Each flank of our linear stage carries a line in the house colour. Please design the strip that makes it.

It lies in a dovetail groove in the aluminium body: 8.4 mm wide at the mouth, 10 mm at the root, 1.5 mm deep. The groove is open at both ends until two end plates close it, 390 mm apart. The strip must not stand proud of the flank, because switch brackets are slid and clamped there. It carries no load. It has to stay in without glue, go in by hand over the full length, and neither buckle nor jam between 10 and 40 °C; fitting is done at about 20 °C. We need 1,600 a year.

A constant section in a fixed colour suits extruded PVC: coloured right through, cut to length, nothing else to do.

The section follows the groove with 0.15 mm of play on each side. At 9.7 mm its root is wider than the 8.4 mm mouth, so it cannot fall out, yet it slides in from the end by hand. It is 1.2 mm thick in a 1.5 mm groove, so its face lies 0.3 mm below the flank, clear of any bracket.

Length is set by heat. PVC grows roughly 0.05 mm per metre and kelvin more than aluminium. Over 390 mm and 20 K that is about 0.4 mm. The strip is cut to 389.5 mm, so it still has room at 40 °C, and the end plates shut it in.

CAD program (CadQuery, mm):

```python
"""Side strip."""

import cadquery as cq

BASE_L = 390
STRIP_MOUTH = 8.4
STRIP_ROOT = 10
STRIP_DEPTH = 1.5
STRIP_T, STRIP_PLAY = 1.2, 0.15
STRIP_L = BASE_L - 0.5

# Slides into the dovetail; z runs outward from the groove's floor.
taper = (STRIP_ROOT - STRIP_MOUTH) / 2 / STRIP_DEPTH
root = STRIP_ROOT / 2 - STRIP_PLAY
top = root - taper * STRIP_T

result = (
    cq.Workplane("XZ")
    .polyline([(root, 0), (top, STRIP_T), (-top, STRIP_T), (-root, 0)])
    .close()
    .extrude(STRIP_L / 2, both=True)
)
```
